- Job: join the upper and lower halves of a drone's fuselage along one side, from inside, and line them up as they close.
- The halves are ASA shells, 1.2 mm thick, that part on a flat plane.
- Outer half width at the parting, by distance from the nose datum: 41 mm at 35, 73 at 120, 89 at 250, 83 at 410, 63 at 600, 44 at 800, 29.5 at 1,000 and 25 at 1,100.
- A camera ring fills the nose up to 15 mm; a motor sleeve fills the tail from 1,153 mm.
- The lower half already holds its frames when this part goes in from above. The upper half follows.
- Each frame is notched to let this part pass behind it: from 6.3 mm below the parting upward, its edge stands about 1.06 mm in from the shell.
- Sun-heated skin, rain outside; every gram counts.
- 400 a year.

The seam needs a continuous lap that bends with the hull, so the strip follows the inside of both shells from 30 to 1,152 mm. That clears the camera ring and stops 1 mm short of the motor sleeve.

It is 12 mm wide. Half is bonded to the lower shell and the other 6 mm stands up as a lip that guides the upper shell into line and is bonded to it as the halves close. At each station it takes the narrower of the two shells, so neither half is forced outward. A gap of 0.16 mm is left for adhesive.

I form it from 1 mm ASA sheet, which draws down to about 0.8 mm. It is the same plastic as the shells, so it expands with them and takes the same adhesive. A flat strip sprung into place would push the thin shells out of shape at the nose, where the width changes fastest.

CAD program (CadQuery, mm):

```python
"""Seam strip."""

import math
import cadquery as cq

SEAM_STRIP, SEAM_SPAN = (12, 0.8), (30, 1152)  # laps the fuselage's seam from inside and lines its halves up
BOND = 0.16  # bond line between a skin and what lies inside it
HULL = [  # station, half width, height above and depth below the datum, fullness of the belly
    (4, 15, 16, 12, 2.1), (15, 27, 25, 22, 2.1), (35, 41, 37, 33, 2.2), (70, 57, 50, 47, 2.4), (120, 73, 64, 60, 2.8),
    (180, 84, 77, 70, 3.2), (250, 89, 86, 77, 3.4), (330, 88, 90, 80, 3.5), (410, 83, 89, 79, 3.5), (500, 74, 84, 75, 3.5),
    (600, 63, 76, 67, 3.4), (700, 53, 66, 58, 3.2), (800, 44, 56, 49, 3), (900, 36, 46, 40, 2.7), (1000, 29.5, 36, 32, 2.5),
    (1100, 25, 27.5, 26, 2.2), (1186, 23.5, 23.5, 23.5, 2)]
WALL, DRAFT = 1.2, 1.5
LINING = WALL + BOND


def curve(points):
    return cq.Edge.makeSpline([cq.Vector(*p) for p in points], parameters=list(range(len(points))))


def ring(*sides):
    """A closed wire through runs of points; gaps between the runs are bridged straight."""
    edges = []
    for run, after in zip(sides, sides[1:] + sides[:1]):
        edges.append(curve(run))
        edges.append(cq.Edge.makeLine(cq.Vector(*run[-1]), cq.Vector(*after[0])))
    return cq.Wire.assembleEdges(edges)


def hull_row(y):
    u, us = math.sqrt(y + 2), [math.sqrt(row[0] + 2) for row in HULL]
    k = min(max(sum(s <= u for s in us) - 1, 0), len(us) - 2)

    def slope(j, i):
        a, b = ((HULL[m + 1][i] - HULL[m][i]) / (us[m + 1] - us[m]) for m in (min(max(j - 1, 0), len(us) - 3), min(j, len(us) - 2)))
        return (a + b) / 2 if j < len(us) - 1 else (3 * b - a) / 2

    h = us[k + 1] - us[k]
    t = (u - us[k]) / h
    return [(1 + 2 * t) * (1 - t) ** 2 * HULL[k][i] + t * t * (3 - 2 * t) * HULL[k + 1][i]
            + h * t * (1 - t) * ((1 - t) * slope(k, i) - t * slope(k + 1, i)) for i in range(1, 5)]


def depth(x, y, z):
    """How far a point lies under the fuselage's outer face."""
    side, step, lean = (1 if z >= 0 else -1), 0.05, math.tan(math.radians(DRAFT))

    def reach(x, y, z):
        w, top, keel, n = hull_row(y)
        h, n = (top, 2 + (n - 2) / 5) if side > 0 else (keel, n)
        return (abs(x / (w - lean * side * z)) ** n + abs(z / h) ** n) ** (1 / n)

    r = reach(x, y, z)
    return (1 - r) * step / math.hypot(reach(x + step, y, z) - r, reach(x, y + step, z) - r, reach(x, y, z + step) - r)


def crossing(inside, near, far):
    """Where inside() stops being true between near and far."""
    for _ in range(22):
        mid = (near + far) / 2
        near, far = (mid, far) if inside(mid) else (near, mid)
    return near


def on_hull(start, way, inset=0):
    def at(t):
        return tuple(a + t * b for a, b in zip(start, way))
    return at(crossing(lambda t: depth(*at(t)) > inset, 0, 110))


def stations(y0, y1):
    a, b = math.sqrt(y0 + 2), math.sqrt(y1 + 2)
    count = max(4, round((b - a) / 0.85))
    return [(a + (b - a) * k / count) ** 2 - 2 for k in (*range(count), count - 0.5, count)]


def seam_arc(y, inset):
    """The narrower of the two shells beside the seam, from below it to above it."""
    return [(min(on_hull((0, y, side * max(abs(z), 1)), (1, 0, 0), inset)[0] for side in (1, -1)), y, z) for z in (SEAM_STRIP[0] * k / 4 for k in range(-2, 3))]


def make_seam_strip():
    sections = [ring(seam_arc(y, LINING), seam_arc(y, LINING + SEAM_STRIP[1])[::-1]) for y in stations(*SEAM_SPAN)]
    return cq.Workplane(obj=cq.Solid.makeLoft(sections))


result = make_seam_strip()
```
